This is the top lid of a pool cleaner, opened by hand to lift out the dirt basket. All positions are from its hinge axis.

- It swings 95 degrees on two arms. Their feet are 19.5 mm above the axis, with screw holes 41.5 mm ahead, 7.4 mm either side of x ±62.
- A catch plate fits under the front: top face 19 mm above, screw holes 206 mm ahead at x ±30. It releases at a 30 N pull.
- The outside continues the front cover's dome, with its crown 39 mm above the axis. A fixed deck lies 3.7 mm under that surface along the sides. Elsewhere its top is flat, 21 mm above the axis, and from 93 mm ahead it falls to 10 mm at 244 mm ahead. It is open over the basket, from 48 to 223 mm ahead and out to x ±105, and round the arms' feet, from 12 to 58 mm ahead between x ±45.5 and ±78.5.
- The front cover's edge is an arc of 290 mm radius, foremost 255.5 mm ahead. In the middle, a shelf of that cover runs on under the lid, its top 13 mm above the axis.
- The fixed shell's edge under the lid follows two lines that meet 78 mm ahead and 7.8 mm below the axis. Toward the front it falls 0.06 mm a mm, toward the rear it rises 0.33 mm a mm, and the bend between has a radius of 350 mm.
- A fixed outlet, 86 x 67.6 mm with 24 mm corners, stands through the rear on a plane tilted 31 degrees, centred 3 mm ahead and 11.7 mm up.
- Water inside may push up with 25 N. Air must escape as the cleaner sinks.
- Sun and pool water; 200,000 a year.

Along the sides the deck leaves 3.7 mm under the outer surface, so the skin is 3 mm and clears it by 0.7 mm. Polycarbonate takes knocks and the catch's repeated snap, and injection moulding gives the double-curved dome with its bosses in one shot. The grade must be UV-stabilised, since plain polycarbonate yellows and turns brittle in the sun.

The 30 N pull enters at the front, some 250 mm from the hinge, so the skin is stiffened where loads pass. Five ribs, 1.4 mm thick and 36 mm long, stand over each arm's foot beside two screw bosses. A shaped rib behind the front edge stiffens the place where the user pulls. Two more bosses carry the catch.

The rear notch leaves about 0.8 mm round the outlet, and its lower edge is relieved so that the lid swings past. The front edge leans forward to lift clear of its neighbour. Three slots of 2.2 x 7 mm let the air out.

CAD program (build123d, mm):

```python
"""Lid. The hinge's axis, from which the brief measures, runs along x at y = 148, z = 179; ahead is -y, and up is +z. The fascia is the front cover."""

import math
from functools import cache
from build123d import *

SIDES = (-1, 1)  # left, right
WALL = 3  # the lid's skin
DRAFT = math.tan(math.radians(0.7))
PILOT = 2.3
BOSS = 6
SEAM_Z, SEAM_RISE = 167, 0.06  # the seam under lid and fascia: its height at y = 0, and its slope
SEAM_KNEE, SEAM_KNEE_R, SEAM_REAR_RISE = 70, 350, 0.33
GAP = 0.3  # between covers
HOOD_BASE = 140
HOOD = [(-193, 148, 70, 2.8), (-186, 156, 82, 2.8), (-178, 163.7, 90.5, 2.8), (-168, 171.7, 99.5, 2.8), (-155, 180.2, 107, 2.8), (-138, 188.7, 113.5, 2.8),
        (-115, 197.2, 118.5, 2.8), (-85, 204.6, 121, 2.8), (-50, 210.3, 122, 2.8), (-10, 214.8, 122.5, 2.8), (30, 217.8, 123, 2.8), (62, 218, 123.5, 2.8),
        (88, 215.5, 123.5, 2.9), (108, 211, 122, 3.2), (124, 205.2, 119.5, 3.5), (137, 198.9, 118, 3.7), (148, 192.1, 116.5, 3.8), (158, 184.6, 114, 3.9)]
LID_FRONT_Y, LID_FRONT_R = -107.5, 290
VENT_Y, VENT_PITCH, VENT_SIZE = 46, 4.2, (2.2, 7)
DECK_Z = 200
LID_RIB_PLAN = [(60, -112, 0), (54, -84, 7)]
LID_RIB_Z = 192.8
HINGE = (148, 179)
ARM_X = 62
ARM_RIBS = [5.55 * k for k in range(-2, 3)]
ARM_FOOT = (16.5, 19.5)
ARM_SCREWS = [(s * 7.4, -41.5) for s in SIDES]
CATCH_X = 30
CATCH_Z = 198
CATCH_SCREWS = [(s * CATCH_X, -58) for s in SIDES]
OUTLET_BASE = Plane((0, 145, 190.7), (1, 0, 0), (0, math.sin(math.radians(31)), math.cos(math.radians(31))))
OUTLET_BASE_SIZE = (86, 67.6, 24)


def outline(corners, grow=0.0):
    """A closed wire through corners (x, y, radius), grown outward."""
    points = [Vector(x, y) for x, y, _ in corners]
    hand = math.copysign(1, sum(a.cross(b).Z for a, b in zip(points, points[1:] + points[:1])))
    turns = []
    for k, (_, _, radius) in enumerate(corners):
        a, b = (points[k] - points[k - 1]).normalized(), (points[(k + 1) % len(points)] - points[k]).normalized()
        half = hand * math.atan2(a.cross(b).Z, a.dot(b)) / 2
        out = Vector(a.Y + b.Y, -a.X - b.X).normalized() * hand
        tip = points[k] + out * grow / math.cos(half)
        r = max(radius + grow * math.copysign(1, half), 0.2) if radius else 0
        turns.append((tip - a * r * abs(math.tan(half)), tip - out * math.copysign(r / math.cos(half) - r, half), tip + b * r * abs(math.tan(half)), r))
    edges = []
    for (start, middle, end, r), following in zip(turns, turns[1:] + turns[:1]):
        edges += [Edge.make_three_point_arc(start, middle, end)] if r else []
        edges.append(Edge.make_line(end, following[0]))
    return Wire(edges)


def both(half):
    """The right half of a plan, front to rear, with its mirror image."""
    return [*half, *((-x, y, r) for x, y, r in half[::-1])]


def rect(x0, x1, y0, y1, r=0):
    return [(x0, y0, r), (x1, y0, r), (x1, y1, r), (x0, y1, r)]


def centred(width, length, r=0, at=(0, 0)):
    return rect(at[0] - width / 2, at[0] + width / 2, at[1] - length / 2, at[1] + length / 2, r)


def stack(*levels, on=Plane.XY):
    """A solid with straight sides through levels (corners, height, grow)."""
    return Solid.make_loft([(on.location * Pos(0, 0, z)) * outline(corners, grow) for corners, z, grow in levels], ruled=True)


def prism(corners, z0, z1, grow=0.0, on=Plane.XY):
    return Solid.extrude(Face((on.location * Pos(0, 0, z0)) * outline(corners, grow)), on.z_dir * (z1 - z0))


def drafted(corners, narrow, wide, grow=0.0, draft=DRAFT, on=Plane.XY):
    """Of the given size at the height narrow, and wider by the draft toward the height wide."""
    return stack((corners, narrow, grow), (corners, wide, grow + draft * abs(wide - narrow)), on=on)


def across(corners, x0=-200, x1=200, grow=0.0):
    """A side view (y, z, radius), drawn out along x."""
    return prism(corners, x0, x1, grow, Plane.YZ)


def pin(d, z0, z1, at=(0, 0), draft=0.0, on=Plane.XY):
    """Round, of diameter d at z0, and wider by the draft toward z1."""
    base = Plane(on.from_local_coords((*at, z0)), on.x_dir, on.z_dir * math.copysign(1, z1 - z0))
    height = abs(z1 - z0)
    return Solid.make_cone(d / 2, d / 2 + draft * height, height, base) if draft else Solid.make_cylinder(d / 2, height, base)


def boss(d, tip, root, at=(0, 0), on=Plane.XY):
    return pin(d, tip, root, at, DRAFT, on)


def seam_z(y):
    turn = SEAM_REAR_RISE - SEAM_RISE
    half = SEAM_KNEE_R * turn / 2
    past = max(y - SEAM_KNEE + half, 0)
    return SEAM_Z + SEAM_RISE * y + turn * (past ** 2 / (4 * half) if past < 2 * half else past - half)


def full(turn, n):
    """The point in that direction on a unit curve of fullness n: 2 is a circle, 8 nearly a square."""
    c, s = math.cos(turn), math.sin(turn)
    k = (abs(c) ** n + abs(s) ** n) ** (-1 / n)
    return c * k, s * k


def sunk(rows, depth, closed):
    """Rows of points on a surface, moved inward by depth."""
    def moved(i, k):
        row = rows[i]
        along = row[(k + 1) % len(row)] - row[k - 1] if closed else row[min(k + 1, len(row) - 1)] - row[max(k - 1, 0)]
        onward = (rows[i + 1][k] - row[k]).normalized() if i + 1 < len(rows) else Vector()
        onward += (row[k] - rows[i - 1][k]).normalized() if i else Vector()
        return row[k] - along.cross(onward).normalized() * depth
    return [[moved(i, k) for k in range(len(row))] for i, row in enumerate(rows)]


@cache
def hood(depth):
    """The dome of lid and fascia, or what lies depth inside it."""
    rows = sunk([[Vector(half * x, y, HOOD_BASE + (crown - HOOD_BASE) * z) for x, z in (full(math.pi * (1 - k / 20), n) for k in range(21))] for y, crown, half, n in HOOD], depth, False)
    rows = [[Vector(p.X, row[10].Y, p.Z) for p in row] if i in (0, len(rows) - 1) else row for i, row in enumerate(rows)]
    rows = [[Vector(p.X, p.Y, HOOD_BASE - depth) if k in (0, 20) else p for k, p in enumerate(row)] for row in rows]
    return Solid.make_loft([Wire([Edge.make_spline(row, parameters=list(range(21))), Edge.make_line(row[-1], row[0])]) for row in rows])


def under_seam(up=0.0):
    return across([(-260, 0, 0), (300, 0, 0), (300, seam_z(300), 0), (SEAM_KNEE, SEAM_Z + SEAM_RISE * SEAM_KNEE, SEAM_KNEE_R), (-260, seam_z(-260), 0)], grow=up)


def behind_fascia(grow):
    """All behind the seam between fascia and lid; it leans forward so that the lid lifts clear."""
    return pin(2 * (LID_FRONT_R + grow - 2), DECK_Z - 100, DECK_Z + 60, (0, LID_FRONT_Y + LID_FRONT_R), 0.02)


def outlet_plan(grow):
    """The upright room that the outlet grille takes."""
    base = Face(OUTLET_BASE.location * outline(centred(*OUTLET_BASE_SIZE), grow))
    return Solid.extrude(Pos(0, 0, -30) * base, (0, 0, 70))


def lid_notch():
    """Round the outlet grille, and relieved below to swing past it."""
    return [outlet_plan(0.8), Solid.extrude(Face(outlet_ring(OUTLET_BASE, OUTLET_BASE_SIZE, 0.7, 0.6)), (0, -6, -6))]


def outlet_ring(plane, size, grow, drop):
    return (Pos(0, 0, -drop) * plane.location) * outline(centred(*size), grow)


def arm_screws():
    return [(s * ARM_X + x, HINGE[0] + y) for s in SIDES for x, y in ARM_SCREWS]


foot = HINGE[1] + ARM_FOOT[1]
screws = arm_screws()
with BuildPart() as room:
    add(hood(WALL))
    add([boss(BOSS + 0.6, foot, 222, at) for at in screws] + [boss(BOSS, CATCH_Z, 222, at) for at in CATCH_SCREWS], mode=Mode.SUBTRACT)
    add([drafted(centred(1.4, 36, 0, (s * ARM_X + x, HINGE[0] - 39)), foot, 222) for s in SIDES for x in ARM_RIBS], mode=Mode.SUBTRACT)
    add(drafted(both(LID_RIB_PLAN), LID_RIB_Z, 210) - drafted(both(LID_RIB_PLAN), LID_RIB_Z, 210, -1.6, -DRAFT), mode=Mode.SUBTRACT)
with BuildPart() as lid:
    add(hood(0))
    add(room.part, mode=Mode.SUBTRACT)
    add(under_seam(GAP), mode=Mode.SUBTRACT)
    add(behind_fascia(-GAP), mode=Mode.INTERSECT)
    add(lid_notch(), mode=Mode.SUBTRACT)
    with BuildSketch(Plane.XY.offset(DECK_Z)):
        with Locations((0, VENT_Y)), GridLocations(VENT_PITCH, 0, 3, 1):
            SlotOverall(VENT_SIZE[1], VENT_SIZE[0], rotation=90)
    extrude(amount=30, mode=Mode.SUBTRACT)  # air leaves here as the cleaner sinks
    add([pin(PILOT, 190, foot + 7.2, at) for at in screws] + [pin(PILOT, 190, CATCH_Z + 8.3, at) for at in CATCH_SCREWS], mode=Mode.SUBTRACT)

result = lid.part
```
